The sensor head at the top of the mast is an open frame with two upright sides, and this is the side. One drawing should do for both.

Datum is its lower front corner; distances go back, then up. A floor plate, 100 mm deep, joins both sides at the bottom. The lidar's table lies across their tops, 262 mm up, with about 2 kg on it. Outside, a bracket from the mast overlaps the side from 59 mm back to its rear edge, between 65 and 218 mm up. Inside, a camera hood is held by two M5 screws at 33 mm back, 140 and 187 mm up. A warning lamp tilts on a screw at 40 mm back, 35 mm up, and its 3 mm hexagon key must get in from outside.

Expect floor shocks. 800 a year.

Two kilograms on two sides is almost nothing, so stiffness and welding decide the thickness. I take 3.04 mm S235 sheet, which welds cleanly to floor, table and mast bracket without burning through. Once those are on, the side is held along both ends and at the back, and needs no flanges.

So it stays a flat rectangle, 100 x 262 mm, cut by laser with all its holes. Two of 5.5 mm take the hood's screws. One of 6 mm lets the key through, so the lamp can be aimed with the head assembled. There are no others: nothing else is screwed to the side, and the hood's cheek would cover any more holes round its screws from inside. With no bends it has no hand, and the same piece serves on the other side. Tumbling breaks the edges before welding.

The model, in CadQuery:

```python
"""Head side, drawn flat: x runs back from the middle of its lower edge, y up. The brief's datum, the lower front corner, is at x = -50."""

import cadquery as cq

T3 = 3.04
CLEAR = {3: 3.4, 4: 4.5, 5: 5.5, 6: 6.6, 8: 9, 10: 11, 12: 13}  # clearance holes, ISO 273
HEAD_Y = 165
HEAD_Z = 2035
HEAD_DEPTH = 100
HEAD_H = 262
HOOD_SCREW_Y, HOOD_SCREW_Z = 148, (2175, 2222)
SPOT_PIVOT = (-34, 155, 2070)
SPOT_KEY_HOLE = 6

result = (
    cq.Workplane("XY")
    .center(0, HEAD_H / 2)
    .rect(HEAD_DEPTH, HEAD_H)
    .center(0, -HEAD_H / 2)
    .pushPoints([(HOOD_SCREW_Y - HEAD_Y, z - HEAD_Z) for z in HOOD_SCREW_Z])
    .circle(CLEAR[5] / 2)
    .pushPoints([(SPOT_PIVOT[1] - HEAD_Y, SPOT_PIVOT[2] - HEAD_Z)])
    .circle(SPOT_KEY_HOLE / 2)  # for the key that sets the spot
    .extrude(T3)
)
```
